Tiles are squared against this bar on a manual tile cutter, and a side stop slides along it for repeat strips. Datum: the pivot, which lies in the edge that the tile meets; x toward the tile, heights from the bed.

It rests on a carrier at height -6, behind x -46, with M6 screws at (-67, ±83) and a 13 mm clamp post at (-67, 10) that stands 8.8 high. It swings 30 degrees each way, over the bed, in front of an end support 200 mm wide whose face is at x -160. At its middle it takes a corner locator 40 mm wide and 45 mm deep. The stop is held by an M6 hexagon bolt, needs a guide against twisting, and sets 20 to 383 mm from the middle on one side; its guide reaches 56 mm further. A plastic cap closes each end, held by a 3.5 mm tapping screw that runs along the bar at x -78.5, height 1.2. Plugs close the holes over the carrier's screws and two spare 16 mm holes in the top, at (-67, 114) and (-67, 232). Tilers read widths off the bar. Wet dust; 4,000 a year.

One constant section with grooves along it is an extrusion: 6063-T6, sawn, milled, black anodised and engraved.

The swing limits its depth. At 30 degrees the back edge of an 85 mm bar comes to 85/cos 30 + 100 x tan 30 = 156 mm behind the pivot, and the support is at 160. A 90 mm bar would touch it.

The front part stays 0.5 mm above the bed so that it can pass over it, and the back steps down to the carrier. Two hollows save weight; the thinnest outer wall is extruded at 1.8 mm. A T groove with a 6.6 mm mouth takes the bolt's head, and a 6 mm groove behind it guides the stop.

The front edge is 790 mm long, 487 of it on the stop's side, and both ends are mitred. Holes of 13 mm in the top let the carrier's screws through to the floor below. Ticks every 5 mm are engraved 0.3 mm deep. With plain ticks a tiler would have to count a width out from the middle, so figures 5 mm high are engraved at every 50 mm, behind the ticks between x -11 and -16, upright from the tile's side. The stop covers the scale beyond its edge and would hide half of a figure centred on its tick. Each figure therefore stands to the left of its tick, and that tick runs back to x -16.5 to show that the two belong together.

CAD program (CadQuery, mm):

```python
"""Fence bar. The origin is on the pivot's axis, 68 mm below the bed."""

import cadquery as cq

BED_Z = 68
FENCE_W = 85
FENCE_NEAR = -303
FENCE_FAR = 487
FENCE_SEAT, FENCE_LIP, SCALE_Z, DECK_Z, FENCE_TOP, FENCE_WALL = 62, BED_Z + 0.5, 76, 76.5, 77.5, 2.5
DECK_X, SLOT_X, GROOVE_X, GROOVE_LIP, PORT = -67, -32, -44, 2.5, (-78.5, 69.2)
FENCE_SCREW_Y, SPARE_Y, COVER_HOLE, SPARE_HOLE, FENCE_HOLE = 83, (114, 232), 13, 16, 6.6
CLAMP_Y = 10
CLAMP_HOLE = 14
TICK, TICK_W, TICK_DEPTH, TICK_X, TICK_L = 5, 1, 0.3, -2, (3, 6, 14)  # the longest stand beside the figures
TICK_RUNS = ((-285, 26), (25, 45))  # first short tick and number of pairs
FIGURE_STEP, FIGURE_X, FIGURE_PITCH, FIGURE_GAP = 50, -13.5, 4, 2.7  # the gap is from the tick to the middle of the last digit
FIGURE_STROKES = [  # middle across and up, size across and up, digits that have it; the cutter rounds the corners
    (0, 2.2, 3, 0.6, "0235"), (0, 0, 3, 0.6, "2345"), (0, -2.2, 3, 0.6, "0235"),
    (-1.2, 1.1, 0.6, 2.8, "045"), (1.2, 1.1, 0.6, 2.8, "01234"), (-1.2, -1.1, 0.6, 2.8, "02"), (1.2, -1.1, 0.6, 2.8, "01345")]
LOCATOR_W = 40
LOCATOR_L = 45


def outline(points, radius=0):
    """A polygon with round corners; a third number gives a corner its own radius."""
    wire = cq.Wire.makePolygon([cq.Vector(p[0], p[1], 0) for p in points], close=True)
    sketch = cq.Sketch().face(wire)
    for x, y, r in ((*p, radius)[:3] for p in points):
        if r:
            sketch = sketch.reset().vertices(cq.selectors.NearestToPointSelector((x, y, 0))).fillet(r)
    return sketch.reset()


def rect(x0, x1, y0, y1):
    return [(x0, y0), (x1, y0), (x1, y1), (x0, y1)]


def section_plane():
    """In x and z, at the near end of the bar."""
    return cq.Workplane("XZ", origin=(0, FENCE_NEAR, 0))


def along(points, radius):
    """An outline in x and z, extruded over the length of the bar."""
    return section_plane().placeSketch(outline(points, radius)).extrude(FENCE_NEAR - FENCE_FAR)


def fence_profile():
    """The thin front passes over the bed when the fence swivels."""
    top, lip, floor = FENCE_TOP, FENCE_TOP - GROOVE_LIP, FENCE_LIP + 1.8
    body = along([(0, FENCE_LIP), (0, SCALE_Z), (-19, SCALE_Z), (-19, 73.5), (-22, 73.5), (-22, top),
                  (SLOT_X + 3.3, top), (SLOT_X + 3.3, lip), (SLOT_X + 5.2, lip), (SLOT_X + 5.2, floor),  # T groove for an M6 hexagon head
                  (SLOT_X - 5.2, floor), (SLOT_X - 5.2, lip), (SLOT_X - 3.3, lip), (SLOT_X - 3.3, top),
                  (GROOVE_X + 3, top), (GROOVE_X + 3, 71), (GROOVE_X - 3, 71), (GROOVE_X - 3, top),
                  (-53, top), (-54, DECK_Z), (-80, DECK_Z), (-81, top), (-FENCE_W, top, 1.5), (-FENCE_W, FENCE_SEAT, 1),
                  (-46, FENCE_SEAT, 1), (-46, FENCE_LIP)], 0.4)
    body = body.cut(along(rect(-16.5, -2.5, floor, SCALE_Z - 2), 1))
    body = body.cut(along(rect(FENCE_WALL - FENCE_W, -49.5, FENCE_SEAT + FENCE_WALL, DECK_Z - FENCE_WALL), 1))
    body = body.union(along(rect(-FENCE_W + 1, PORT[0] + 2, PORT[1] - 3, PORT[1] + 3), 1))  # screw port
    body = body.cut(section_plane().moveTo(*PORT).circle(1.4).extrude(FENCE_NEAR - FENCE_FAR))
    return body.cut(section_plane().moveTo(PORT[0] + 2, PORT[1]).rect(4, 1.5).extrude(FENCE_NEAR - FENCE_FAR))


def locator_notch(gap=0.3):
    half = LOCATOR_W / 2 + gap
    tip = -LOCATOR_L - 2.5 * gap  # room for the stub that moulding leaves on the locator's tip
    return [(0, half), (-30 - gap / 2, half, 12), (tip, 5 + gap / 2, 5),
            (tip, -5 - gap / 2, 5), (-30 - gap / 2, -half, 12), (0, -half)]


# both ends are mitred at 45 degrees
back = FENCE_W + 1
mitres = (
    cq.Workplane("XY")
    .polyline([(1, FENCE_NEAR - 1), (1, FENCE_FAR + 1), (-back, FENCE_FAR - back), (-back, FENCE_NEAR + back)])
    .close()
    .extrude(100)
)
bar = fence_profile().intersect(mitres)

bar = bar.cut(cq.Workplane("XY", origin=(0, 0, FENCE_LIP)).placeSketch(outline(locator_notch())).extrude(10))

screws = [(DECK_X, FENCE_SCREW_Y), (DECK_X, -FENCE_SCREW_Y)]
bar = bar.cut(cq.Workplane("XY").moveTo(DECK_X, CLAMP_Y).circle(CLAMP_HOLE / 2).extrude(100))
bar = bar.cut(cq.Workplane("XY").pushPoints(screws).circle(FENCE_HOLE / 2).extrude(100))

deck = cq.Workplane("XY", origin=(0, 0, DECK_Z))
bar = bar.cut(deck.pushPoints(screws).circle(COVER_HOLE / 2).extrude(-FENCE_WALL))
bar = bar.cut(deck.pushPoints([(DECK_X, y) for y in SPARE_Y]).circle(SPARE_HOLE / 2).extrude(-FENCE_WALL))

for k in (0, 1, 2):
    ticks = [(TICK_X - TICK_L[k] / 2, y) for first, n in TICK_RUNS for y in range(first, first + 2 * n * TICK, TICK)
             if (1 - y // TICK % 2 if y % FIGURE_STEP else 2) == k]
    bar = bar.cut(
        cq.Workplane("XY", origin=(0, 0, SCALE_Z))
        .pushPoints(ticks)
        .slot2D(TICK_L[k] + TICK_W, TICK_W)
        .extrude(-TICK_DEPTH)
    )

# figures, upright from the tile's side and left of their ticks, where the stop leaves them bare
digits = [(digit, y - FIGURE_GAP - i * FIGURE_PITCH) for first, n in TICK_RUNS for y in range(first, first + 2 * n * TICK, TICK)
          if y % FIGURE_STEP == 0 for i, digit in enumerate(reversed(str(abs(y))))]
for across, up, wide, high, users in FIGURE_STROKES:
    bar = bar.cut(
        cq.Workplane("XY", origin=(0, 0, SCALE_Z))
        .pushPoints([(FIGURE_X - up, y + across) for digit, y in digits if digit in users])
        .rect(high, wide)
        .extrude(-TICK_DEPTH)
    )

result = bar
```
